- Covers the top of the toes on a compression stocking for the left foot. No air chamber reaches this far, so it carries only a light resting grip.
- Datum: the floor near the back of the heel, x toward the toes, z up. The top of the toes runs through (x, z) = (202, 37), (226, 28), (247, 22) and (259, 16) to the tip at (263, 11).
- The foot is 102 mm wide where the cap starts, then 77, 42, 21 and 7 mm at those points.
- Behind it lie the stocking's front strip and sides, 0.5 mm thick, which run on a little under the cap.
- Over each side lies a panel, the outer wall of the air chambers, which ends where the cap starts. The front strip, the sole and the back strip that runs from the sole up the calf reach 14 mm under the panels' edges.
- Below it a one-piece sole comes up round the foot's edge. From about x = 246 on, its edge lies on the toes' widest line.
- No thick ridge against the toes; worn in bare feet, hand washed.
- Quantity: 20 a year.

With the sole already coming up to the toes' edge, one upper half closes the toe. It is the same kind of 0.5 mm knit as the rest of the stocking, cut flat and set on a form of the foot. The load is slight, so comfort settles the shape.

The cap laps over the outside of the sole, where it steps up by the sole's thickness, and is flatlocked there. The seam then runs round the edge of the toes, neither under them nor along their tops. The lap narrows to nothing at the tip, because the foot is only 7 mm wide there and a full lap from both sides would bunch up.

At the rear the cap lies over the ends of the front strip and the sides, so that their joint is a flat lap too.

The model, in build123d:

```python
"""Toe cap. The toe's upper half, which laps the sole round the toes' edge and is flatlocked to it."""

import functools
import math
from build123d import *

LAST = [
    (101, 410, -40, 396, -56, 56, -12, 0, 0, 2.1, 2.1),
    (100, 396, -40, 373, -57, 57, -12, 0, 0, 2.1, 2.1),
    (97, 336, -40, 326, -57, 58, -6, 0, 0, 2.2, 2.1),
    (94, 280, -35, 278, -54, 55, -2, 0, 0, 2.2, 2.1),
    (89, 222, -22, 220, -45, 46, -4, 0, 0, 2.2, 2.1),
    (85, 166, -8, 156, -36, 37, -6, 0, 0, 2.1, 2.0),
    (87, 140, -6, 122, -34, 34, -4, 0, 5, 2.0, 2.0),
    (93, 121, -4, 88, -35, 33, -1, 0, 10, 2.0, 2.0),
    (97, 106, -5, 56, -36, 33, 0, 0, 10, 2.0, 2.0),
    (103, 96, -7, 26, -36, 34, 0, 0, 5, 2.0, 2.3),
    (110, 90, 5, 6, -36, 35, 0, 0, -5, 2.0, 2.8),
    (120, 84, 38, 2, -34, 36, 0, 0, -20, 2.0, 3.6),
    (136, 76, 92, 3, -33, 42, 0, 8, -30, 1.9, 3.4),
    (164, 57, 142, 3, -38, 52, 0, 10, -35, 1.8, 3.4),
    (202, 37, 188, 2, -45, 57, 4, 10, -20, 2.2, 3.4),
    (226, 28, 220, 1.6, -45, 32, -12, -4, -15, 2.3, 3.2),
    (247, 22, 245, 2.5, -43, -1, -24, -22, -5, 2.3, 2.8),
    (259, 16, 258, 5, -39, -18, -28, -28, 0, 2.2, 2.2),
    (263, 10.6, 263, 10.4, -33, -26, -29, -29, 0, 2.0, 2.0),
]
TOE_EDGE = 14
TOE_TIP = 18
INNER, OUTER = 1, -1
FRONT_EDGE = {INNER: [62, 61, 55, 54, 51, 43, 38, 33, 27, 22, 20, 18, 17, 17, 20],
              OUTER: [8, 7, 1, -3, -2, 8, 16, 19, 20, 20, 20, 20, 19, 14, 15]}
BACK_EDGE = {INNER: [160, 160, 160, 160, 160, 161, 164, 165, 164, 155, 138, 129, 126, 126, 125],
             OUTER: [156, 156, 155, 151, 141, 129, 126, 128, 131, 132, 130, 125, 121, 120, 120]}
STITCH_IN = 7
ALLOWANCE = 7
TOE_SIDE_LAP = 22
SEAM_LAP = STITCH_IN + ALLOWANCE  # by so much the strips and the sole reach under the panels
KNIT = 0.5


def blend(values, row):
    """The value between two rows, on a smooth curve through all of them."""
    k = max(0, min(int(row), len(values) - 2))
    t, b, c = row - k, values[k], values[k + 1]
    a = values[k - 1] if k else 2 * b - c
    d = values[k + 2] if k + 2 < len(values) else 2 * c - b
    return b + t * (c - a + t * (2 * a - 5 * b + 4 * c - d + t * (3 * (b - c) + d - a))) / 2


def ease(t):
    t = max(0, min(t, 1))
    return t * t * (3 - 2 * t)


def steps(a, b, count):
    return [a + (b - a) * k / count for k in range(count + 1)]


@functools.cache
def station(row):
    return [blend(column, row) for column in zip(*LAST)]


@functools.cache
def on_last(row, angle):
    xf, zf, xb, zb, inner, outer, yf, yb, widest, nf, nb = station(row)
    c, s = math.cos(math.radians(angle)), math.sin(math.radians(angle))
    n = (nf + nb + (nf - nb) * c) / 2
    r = (abs(c) ** n + abs(s) ** n) ** (-1 / n)
    c, s, middle = r * c, r * s, (inner + outer) / 2
    f = (1 + c + widest / 100 * (1 - c * c)) / 2
    y = middle - s * (outer - inner) / 2 + (1 - s * s) * (yb + (yf - yb) * f - middle)
    return Vector(xb + (xf - xb) * f, y, zb + (zf - zb) * f)


def downward(row, angle):
    return on_last(row + 0.1, angle) - on_last(row - 0.1, angle)


@functools.cache
def normal(row, angle):
    return (on_last(row, angle + 1) - on_last(row, angle - 1)).cross(downward(row, angle)).normalized()


@functools.cache
def outward(row, angle):
    """The step, within the row's section, that goes 1 mm off the last."""
    xf, zf, xb, zb = station(row)[:4]
    square, n = Vector(zf - zb, 0, xb - xf).normalized(), normal(row, angle)
    flat = n - square * n.dot(square)
    return flat / flat.dot(flat)


def above(row, angle, height):
    return on_last(row, angle) + outward(row, angle) * height


def aside(row, angle, mm):
    """The angle that lies so many millimetres further round."""
    for step in [mm / 4] * 4:
        angle += 2 * step / (on_last(row, angle + 1) - on_last(row, angle - 1)).length
    return angle


def panel_edges(side, inset=0):
    """A panel's front and back edge at a row, moved inward by inset."""
    return lambda row: (aside(row, side * blend(FRONT_EDGE[side], row), side * inset), aside(row, side * blend(BACK_EDGE[side], row), -side * inset))


def seams(row, side):
    """The cut edges of the front and the back strip under one panel."""
    return panel_edges(side, SEAM_LAP)(row)


def patch(rows, edges, base, lift, count, fit=0.04):
    """A face over those rows and between the two angles edges(row). It lies lift above base, which is a height or a function of the place."""
    height = base if callable(base) else lambda row, angle: base
    return Face.make_surface_from_array_of_points([[above(row, a, height(row, a) + lift) for a in steps(*edges(row), count)] for row in rows], tol=fit, min_deg=3)


def layer(rows, edges, base, under, over, count, fit=0.04):
    """The cloth between two such faces, which keep within fit of their points."""
    inside, outside = (patch(rows, edges, base, lift, count, fit) for lift in (under, over))
    rim = [Face.make_surface_from_curves(a, b) for a, b in zip(inside.edges(), outside.edges())]
    return Solid(Shell([inside, outside, *rim])).fix()


def rows_of(first, last, each=6):
    return steps(first, last, round(each * (last - first)))


def rear_seam(row, side):
    """Where back strip and sole end on that side: under the panel, and beyond it on the toes' widest line."""
    angle = seams(min(row, TOE_EDGE), side)[1]
    return angle + (side * 90 - angle) * ease((row - TOE_EDGE) / 2)


TOE_ROWS = rows_of(TOE_EDGE, TOE_TIP, 8)
CLOSE_FIT = 0.01

def lap(row):
    return ease((TOE_TIP - row) / 2)  # it runs out at the tip

def onto_sole(row, angle):
    return KNIT * ease(2 * lap(row)) * ease(1 + max(angle - rear_seam(row, INNER), rear_seam(row, OUTER) - angle) / TOE_SIDE_LAP)

with BuildPart() as part:
    add(layer(TOE_ROWS, lambda row: [rear_seam(row, side) + side * TOE_SIDE_LAP * lap(row) for side in (OUTER, INNER)], onto_sole, 0, KNIT, 44, CLOSE_FIT))

result = part.part
```
